In the slip clutch of a robot's turret, a fixed gear is gripped between two friction rings. Your part presses on the upper ring.

Everything lies about the turret's axis, and heights count from the upper ring's top face. The ring is 100.3 mm inside and 148 mm outside. Six stacks of disc springs, 20 mm across, press down with 2,450 N each. They sit round screws with 10 mm shoulders on an 80 mm circle, the first at 30°. The screws stand in a fixed hub, whose top is 1.3 mm below the datum.

When the clutch slips at 550 N m, half of that comes through your part and must go into the screws. The part has to follow as the rings wear by 0.3 mm. Cables rise through a 56 mm bore in the middle. A motor bracket passes 10 mm above the datum. It runs dry under a cover; 40 a year.

The springs push at a radius of 40 mm, but the friction ring pushes back at about 62 mm, so this plate is bent like a dish. Together that is 14,700 N × 22 mm, or a bending moment of 51 N m round the ring. Across a hole, 35.7 mm of width is left. At 8 mm thick it sees about 135 MPa, well inside S355. The bracket above allows no more than 10 mm, so 8 mm leaves 2 mm of air.

It is a flat disc, cut by laser and zinc plated: 148 mm outside to cover the whole friction ring, and 56 mm inside for the cables.

Six holes of 10.3 mm slide on the screws' shoulders, so the plate can follow the wear and still can't turn. Half the slip torque, 275 N m, puts 1,150 N on each shoulder, or 14 MPa on the hole's edge.

The part in build123d (millimetres):

```python
"""Slew clamp."""

from math import acos, cos, radians, sin, tan
from build123d import *

def polar(radius, angle, about=(0, 0)):
    return about[0] + radius * cos(radians(angle)), about[1] + radius * sin(radians(angle))


def circle_of(count, diameter, start=0, about=(0, 0)):
    return [polar(diameter / 2, start + 360 * k / count, about) for k in range(count)]


CENTRE = [(0, 0)]
SLEW_CLAMP_SCREWS = circle_of(6, 80, 30)
SLEW_CLAMP_T = 8
SPRING_SCREW = (10, 30, 8)
AXES = {"x": Vector(1, 0, 0), "y": Vector(0, 1, 0), "z": Vector(0, 0, 1)}


def spot(on, point, height):
    a, b = point[:2]
    return Vector({"x": (height, a, b), "y": (a, height, b), "z": (a, b, height)}[on])


def outline(corners, height=0, on="z"):
    """A sketch through corners (a, b) or (a, b, radius)."""
    points, runs = [spot(on, c, height) for c in corners], []
    for k, (corner, here) in enumerate(zip(corners, points)):
        radius = corner[2] if len(corner) > 2 else 0
        if not radius:
            runs.append([here])
            continue
        back, ahead = (points[k - 1] - here).normalized(), (points[(k + 1) % len(points)] - here).normalized()
        half = acos(back.dot(ahead)) / 2
        crown = here + (back + ahead).normalized() * (radius / sin(half) - radius)
        runs.append([here + back * (radius / tan(half)), crown, here + ahead * (radius / tan(half))])
    edges = []
    for run, following in zip(runs, runs[1:] + runs[:1]):
        if len(run) == 3:
            edges.append(Edge.make_three_point_arc(*run))
        if (following[0] - run[-1]).length > 1e-6:
            edges.append(Edge.make_line(run[-1], following[0]))
    return Face(Wire(edges))


def half_section(steps):
    """The sketch of a round piece from (diameter, z) or (diameter, z, chamfer)."""
    points, corners = [Vector(s[0] / 2, s[1]) for s in steps], []
    for k, (step, here) in enumerate(zip(steps, points)):
        neighbours = points[k - 1], points[(k + 1) % len(points)]
        corners += [here + (n - here).normalized() * step[2] for n in neighbours] if len(step) > 2 else [here]
    return outline([(c.X, c.Y) for c in corners], 0, "y")


def turned(*steps):
    revolve(half_section(steps), Axis.Z)


def cylinders(diameter, start, end, at, on):
    return [Solid.make_cylinder(diameter / 2, abs(end - start), Plane(spot(on, p, min(start, end)), z_dir=AXES[on])) for p in at]


def drill(diameter, start, end, at=CENTRE, on="z", frame=Location()):
    add([frame * hole for hole in cylinders(diameter, start, end, at, on)], mode=Mode.SUBTRACT)


with BuildPart() as plate:
    turned((56, 0), (148, 0), (148, SLEW_CLAMP_T), (56, SLEW_CLAMP_T))
    drill(SPRING_SCREW[0] + 0.3, 0, SLEW_CLAMP_T, SLEW_CLAMP_SCREWS)

result = plate.part
```
